Where a reducer is bolted to its gearbox, the joint must hold gear oil in and hose water out. Both faces are flat aluminium, and the smaller is 112 mm across, with a 0.5 mm chamfer round its edge. A spigot, 84 mm in diameter, passes through the joint and centres the two. Four M6 bolts stand on a 100 mm circle, at 45 degrees to the horizontal.

One thing disturbs the gearbox's face. A 12 mm access hole, centred 45 mm from the joint's axis and level with it, breaks into the edge of the 84 mm bore. Oil stands up to this level. The joint is opened only for overhaul. The yearly need is 200.

An O-ring on the spigot would cross the access hole and leak there. A flat gasket can cover the hole instead, so I cut one by laser from oil-proof gasket paper, 0.5 mm thick. Laser cutting needs no tool for 200 pieces a year.

The ring runs from 84.5 to 112 mm. The bore clears the spigot by a quarter of a millimetre all round, and the outside follows the smaller face. The access hole reaches 45 + 6 = 51 mm from the axis, and the smaller face is flat out to 56 - 0.5 = 55.5 mm, so 4.5 mm of clamped paper remains beyond the hole.

The four bolt holes are 6.6 mm and leave 2.7 mm of paper outside them. They also hold the gasket in place while the joint is closed.

CAD program (FreeCAD, mm):

```python
"""Adapter gasket."""

import math
import FreeCAD as App
import Part
from FreeCAD import Vector

CLEAR = {3: 3.4, 4: 4.5, 5: 5.5, 6: 6.6}
INPUT_REGISTER = 84
INPUT_PCD = 100
ADAPTER_D = 112
PAPER_T = 0.5
PAPER_BORE = INPUT_REGISTER + 0.5


def polar(r, angle):
    return r * math.cos(math.radians(angle)), r * math.sin(math.radians(angle))


def circle_of(pcd, count, start=0):
    return [polar(pcd / 2, start + 360 * k / count) for k in range(count)]


INPUT_BOLTS = circle_of(INPUT_PCD, 4, 45)

gasket = Part.makeCylinder(ADAPTER_D / 2, PAPER_T)
holes = [Part.makeCylinder(PAPER_BORE / 2, PAPER_T)]
for x, y in INPUT_BOLTS:
    holes.append(Part.makeCylinder(CLEAR[6] / 2, PAPER_T, Vector(x, y, 0)))
gasket = gasket.cut(holes)

result = gasket
Part.show(result)
```
